- Carries one finger of a gripper and slides 8 mm outward when a wedge moves.
- Datum: middle of the housing's jaw face, jaw closed; X outward, Z into the housing.
- Housing slot: neck 12 mm wide to Z 6, then 22.6 mm wide to Z 16. The housing ends at X 40.5.
- Wedge hook: crossbar 6.8 mm wide and 3 mm thick on a 3 mm web. Its inner face passes X 8.45 at Z 11.5 and moves out 0.8 mm per millimetre of Z. The web is 3.3 mm long, from the wedge's core to the crossbar. The wedge spans Z 11.5 to 18 with the jaw closed, and moves 10 mm toward the jaw face to open it.
- Finger: M5 screws at X 19.5 and 34.5, 8 mm centring sleeves, seat at Z -1.4.
- Cover plate: reaches X 13.5, inner face at Z 1.
- Switch dog: 7.9 mm wide, 13.5 mm long, on an M3 screw along X at Z 13.5, with 2 mm of inward adjustment. An M3 lock screw holds it from the -Y side, at X 35 and Z 13.5.
- Loads: 900 N pull along Z; up to 1,290 N along X if this jaw grips alone.
- 2,000 a year, greased, for millions of cycles.

This jaw slides and is pulled by a small hook, so it needs a hard skin over a tough core. 16MnCr5 is milled soft, case-hardened, then ground on the guide faces, slanted slot and sleeve seats.

The neck's width and the rib's height are 0.05 mm smaller than the housing slot. A shallow relief at the neck's root gives the grinding wheel its run-out.

The slanted T-slot is 3.02 mm thick, for 0.02 mm of play. At 8 mm it is wider than the hook, which leaves room for R0.5 corners where the lips bend. With 1,290 N along X, the hook presses with 1,290 / cos 38.7° / (2.6 x 5.6) = about 113 MPa, which hardened faces can take.

Inside X 14 the jaw steps down to Z 1.3 and passes 0.3 mm under the plate. A round-bottomed groove in the outer end holds the dog.

CAD program (build123d, mm):

```python
"""Jaw. Its origin is the middle of the housing's jaw face, with the jaw closed."""

import math
from build123d import *

PITCH = {2.5: 0.45, 3: 0.5, 4: 0.7, 5: 0.8}  # ISO metric coarse
DRILL_POINT = 140
LEAD = 0.3  # chamfer at mouths and edges
LENGTH = 81
NECK_WIDTH, RIB_WIDTH = 12, 22
RIB_Z, FLOOR_Z = 6, 16
PLATE_LENGTH = 27
PLATE_THICKNESS = 2
PLATE_RECESS = 1
PROUD = PLATE_THICKNESS - PLATE_RECESS + 0.4  # the jaws stand out beyond the plate, so that the fingers pass over it
JAW_STROKE, PISTON_STROKE = 8, 10
RATIO = JAW_STROKE / PISTON_STROKE
SLOPE = math.atan(RATIO)
WEDGE_Z = PLATE_RECESS + 0.5 + PISTON_STROKE  # its tip stays clear of the plate
HOOK_WIDTH, WEB_WIDTH = 6.8, 3  # the hooks run on inside the jaws' necks, 5.5 engaged or more over the whole stroke
CORE_FACE, HOOK_INNER, HOOK_OUTER, HOOK_ROOT_R = 3.3, 6.6, 9.6, 0.5
GUIDE_PLAY = 0.05  # 0.02 of it is left in the anodised slot
JAW_NECK, JAW_RIB_FROM, JAW_RIB_TO = NECK_WIDTH - GUIDE_PLAY, RIB_Z + GUIDE_PLAY / 2, FLOOR_Z - GUIDE_PLAY / 2
JAW_INNER_X, JAW_OUTER_X = 1.5, LENGTH / 2
JAW_STEP_X, JAW_STEP_Z, JAW_STEP_R = PLATE_LENGTH / 2 + 0.5, PLATE_RECESS + 0.3, 0.5  # it passes under the plate
JAW_RELIEF_WIDTH, JAW_RELIEF_DEPTH = 1.1, 0.3  # the wheel's run-out at the root of the neck
JAW_LEAD, JAW_NOSE = 0.5, 2.8  # lead-ins of rib and neck; the nose also blunts the lips
HOOK_PLAY = 0.02  # hooks and slots are ground
HOOK_SLOT_R = 0.5  # the slot's corners, where the lips bend at each grip
LIP_FACE, LIP_GAP, HOOK_SLOT_WIDTH = CORE_FACE + 0.5, WEB_WIDTH + 2 * HOOK_ROOT_R + 0.2, HOOK_WIDTH + 2 * HOOK_SLOT_R + 0.2
FINGER_X, FINGER_THREAD = (19.5, 34.5), 5
FINGER_DEPTHS = ((9.6, 11), (13, 14.4))  # thread and drill; the outer hole opens into the dog's groove
SLEEVE_SEAT, SLEEVE_SEAT_DEPTH = 8, 2  # 8 H7, for centring sleeves
DOG_Z, DOG_GROOVE, DOG_LENGTH, DOG_IN = 13.5, 8, 13.5, 2
DOG_GROOVE_X = JAW_OUTER_X - DOG_LENGTH - DOG_IN
DOG_FOOT = 6
DOG_SCREW = 3
DOG_THREAD_DEPTH, DOG_DRILL_DEPTH = 7.5, 8.5
LOCK_X = 35
LOCK_SCREW = 3
SIGNS = (1, -1)
UNDER = (Align.CENTER, Align.CENTER, Align.MAX)


def facing(point, normal):
    """A place on a face, with its Z out of the metal."""
    return Plane(origin=point, z_dir=normal).location


def core(size):
    return size - PITCH[size]


def point_length(d):
    return d / 2 / math.tan(math.radians(DRILL_POINT / 2))


def slant_x(distance, z):
    """Where a slanted face of the wedge lies, z behind the wedge's tip."""
    return distance / math.cos(SLOPE) + RATIO * z


def slant_band(inner, outer, z_from, z_to, tip=0):
    """Corners (x, z) of the band between two slanted faces."""
    return [(slant_x(d, z - tip), z) for d, z in ((inner, z_from), (outer, z_from), (outer, z_to), (inner, z_to))]


def mouth(d, lead=LEAD, depth=None):
    Cone(d / 2, d / 2 + lead, depth or lead, align=UNDER, mode=Mode.SUBTRACT)


def bored(d, depth, lead=0):
    """A flat-bottomed hole at the current places."""
    Cylinder(d / 2, depth, align=UNDER, mode=Mode.SUBTRACT)
    if lead:
        mouth(d, lead)


def drilled(d, depth, lead=0):
    """A hole that ends in the drill's point."""
    bored(d, depth, lead)
    with Locations((0, 0, -depth)):
        Cone(0, d / 2, point_length(d), align=UNDER, mode=Mode.SUBTRACT)


def tapped(size, depth, drill_depth):
    drilled(core(size), drill_depth)
    bored(size, depth)


neck, low, high = JAW_NECK / 2, JAW_RIB_FROM, JAW_RIB_TO
with BuildPart() as jaw:
    with BuildSketch(Plane.YZ.offset(JAW_INNER_X)):
        Polygon((0, -PROUD), (neck, -PROUD), (neck, low), (RIB_WIDTH / 2, low), (RIB_WIDTH / 2, high), (0, high), align=None)
        mirror(about=Plane.YZ)
    extrude(amount=JAW_OUTER_X - JAW_INNER_X)
    chamfer(jaw.edges().filter_by(Axis.Z).group_by(Axis.X)[0], JAW_LEAD)
    with BuildSketch(Plane.XY.offset(low)):
        with Locations(*[(0, side * neck) for side in SIGNS]):
            Rectangle(2 * LENGTH, 2 * JAW_RELIEF_DEPTH)
    extrude(amount=-JAW_RELIEF_WIDTH, mode=Mode.SUBTRACT)
    with Locations((0, 0, JAW_STEP_Z)):
        Box(2 * JAW_STEP_X, RIB_WIDTH, JAW_STEP_Z + PROUD, align=UNDER, mode=Mode.SUBTRACT)
    fillet(jaw.edges().sort_by_distance((JAW_STEP_X, 0, JAW_STEP_Z))[0], JAW_STEP_R)

    # Slanted end with the T-slot for the wedge's hook; the nose lies square to the slope
    with BuildSketch(Plane.XZ):
        with Locations((JAW_INNER_X, JAW_STEP_Z)):
            Polygon((0, 0), (JAW_NOSE / RATIO, 0), (0, JAW_NOSE), align=None)
    extrude(amount=RIB_WIDTH, both=True, mode=Mode.SUBTRACT)
    slot_from, slot_to = HOOK_INNER - HOOK_PLAY / 2, HOOK_OUTER + HOOK_PLAY / 2
    for inner, outer, width in ((-JAW_STROKE, LIP_FACE, RIB_WIDTH), (0, slot_to, LIP_GAP)):
        with BuildSketch(Plane.XZ):
            Polygon(*slant_band(inner, outer, 0, FLOOR_Z, WEDGE_Z), align=None)
        extrude(amount=width / 2, both=True, mode=Mode.SUBTRACT)
    with BuildSketch(Plane(Location((0, 0, WEDGE_Z), (0, math.degrees(SLOPE), 0)))):
        with Locations(((slot_from + slot_to) / 2, 0)):
            RectangleRounded(slot_to - slot_from, HOOK_SLOT_WIDTH, HOOK_SLOT_R)
    extrude(amount=FLOOR_Z, both=True, mode=Mode.SUBTRACT)

    # Finger holes with their sleeve seats
    for x, depths in zip(FINGER_X, FINGER_DEPTHS):
        with Locations(facing((x, 0, -PROUD), (0, 0, -1))):
            tapped(FINGER_THREAD, *depths)
            bored(SLEEVE_SEAT, SLEEVE_SEAT_DEPTH, LEAD)

    # Groove for the trip dog, threads for its setting screw and its lock screw
    with BuildSketch(Plane.YZ.offset(DOG_GROOVE_X)):
        with Locations((0, DOG_Z + DOG_FOOT)):
            SlotCenterToCenter(2 * DOG_FOOT, DOG_GROOVE, rotation=90)
    extrude(amount=JAW_OUTER_X - DOG_GROOVE_X, mode=Mode.SUBTRACT)
    with Locations(facing((DOG_GROOVE_X, 0, DOG_Z), (1, 0, 0))):
        tapped(DOG_SCREW, DOG_THREAD_DEPTH, DOG_DRILL_DEPTH)
    with Locations(facing((LOCK_X, -RIB_WIDTH / 2, DOG_Z), (0, -1, 0))):
        bored(LOCK_SCREW, RIB_WIDTH / 2)

result = jaw.part
```
